Design the nest that holds the collection plate in a filter press and bears the clamp force. With no plate in it, filtrate must fall through to a tray. Datum: centre of its underside, in mm.

- Plates: 127.76 x 85.48 footprint, 10 to 50.8 high, loaded from above by hand or a thin-jawed gripper. A plain plate is 14.35 high.
- 96 wells above, 12 x 8 at 9 pitch, up to 8 in diameter.
- Supports: two side pieces, x ±64 to ±74.5, 110 long, with M3 threads at x ±69.5, y 0 and ±50.
- A sprung frame, 202 x 110, waits at z 56 and is pressed down 39 onto the nest. Its underside has a recess 1.5 deep for the plate's top.
- Springs at both sides leave 163 free across x.

Load: 2,590 N down, through frame or plate. Water, reagents and 70% ethanol wet it. 40 a year.

The frame lands at 56 - 39 = 17 mm, so that is the nest's height. It is milled from 6061-T6 in two set-ups, 149 x 110 mm, and anodised.

The plate sits on a 4 mm floor. A 50.8 mm plate then passes 1.2 mm under the waiting frame, and a plain one stays 0.15 mm clear of the frame's recess, so the rim takes the force there.

The pocket is 128.4 x 86.2 mm, 0.3 to 0.4 mm clear. A 30 degree lead-in guides the plate, and 6 mm corner reliefs keep the cutter's radius away from its corners. The inner rim is stepped down 5 mm, which bares 6.35 mm of a plain plate's sides for thin jaws.

The 110 x 72 mm window clears the outermost wells, which span 107 x 71 mm.

If each long side takes half the force between the supports, 1,295 N x 128 mm / 8 = 20,700 N mm. Over about 500 mm³ that is 41 MPa.

The part in build123d (millimetres):

```python
"""Lower nest."""

from build123d import *

UP = (0, 0, 1)
CUT, BOTH = Mode.SUBTRACT, (1, -1)
CLEAR = {2.5: 2.9, 3: 3.4, 4: 4.5, 6: 6.6, 8: 9, 10: 10.2, 14: 14.2, 16: 16.3}
COUNTERBORE = {2.5: 5, 3: 6.5, 4: 8.5, 8: 14.5}
POCKET_L = 128.4
POCKET_W = 86.2
LEAD_ANGLE = 30
LEAD_R = 1
NEST_POCKET, NEST_STEP, NEST_LEAD_IN = 13, 5, 5
NEST_L, NEST_W, NEST_H, NEST_SCREW = 149, 110, 17, (69.5, 50)


def at(point, way=UP, x=None):
    """A place whose z axis points along way."""
    return Plane(point, x_dir=x, z_dir=way).location


def four(x, y):
    return [(i * x, j * y) for i in BOTH for j in BOTH]


def on(points, z, way=UP):
    return [at((x, y, z), way) for x, y in points]


def block(x, y, z, mode=Mode.ADD):
    """A box between limits; a single number is a size about the origin."""
    spans = [s if isinstance(s, tuple) else (-s / 2, s / 2) for s in (x, y, z)]
    with Locations(tuple(sum(s) / 2 for s in spans)):
        Box(*(abs(b - a) for a, b in spans), mode=mode)


def rounds(steps, start=0, places=(Location(),), mode=Mode.ADD):
    """Cylinders end to end along z, each (diameter, length)."""
    for d, length in steps:
        with Locations(*[p * Pos(0, 0, start + length / 2) for p in places]):
            Cylinder(d / 2, length, mode=mode)
        start += length


def drill(places, d, depth):
    rounds([(d, depth)], -depth, places, CUT)


def counterbore(places, m, depth, head):
    drill(places, CLEAR[m], depth)
    drill(places, COUNTERBORE[m], head)


def rounded(length, width, radius, z=0, centre=(0, 0)):
    with BuildSketch(Plane((*centre, z))) as s:
        RectangleRounded(length, width, radius)
    return s.sketch


def chamfered(length, width, height, corner):
    with BuildSketch() as s:
        Rectangle(length, width)
        chamfer(s.vertices(), corner)
    extrude(s.sketch, height)


def plate_pocket(top, depth, lead_in, window):
    """An SBS nest: lead-in, relieved corners, and a ledge round a window."""
    block(POCKET_L, POCKET_W, (top - depth, top), CUT)
    extrude(rounded(POCKET_L, POCKET_W, LEAD_R, top - lead_in), lead_in, taper=-LEAD_ANGLE, mode=CUT)
    drill(on(four(POCKET_L / 2 - 1.2, POCKET_W / 2 - 1.2), top), 6, depth)
    extrude(rounded(*window, 3), top, mode=CUT)


NEST_POINTS = [(s * NEST_SCREW[0], row * NEST_SCREW[1]) for s in BOTH for row in (-1, 0, 1)]

with BuildPart() as p:
    chamfered(NEST_L, NEST_W, NEST_H, 1)
    extrude(rounded(POCKET_L + 7, POCKET_W + 7, 3.5, NEST_H - NEST_STEP), NEST_STEP, mode=CUT)
    plate_pocket(NEST_H - NEST_STEP, NEST_POCKET - NEST_STEP, NEST_LEAD_IN, (110, 72))
    counterbore(on(NEST_POINTS, NEST_H), 3, NEST_H, 7.5)

result = p.part
```
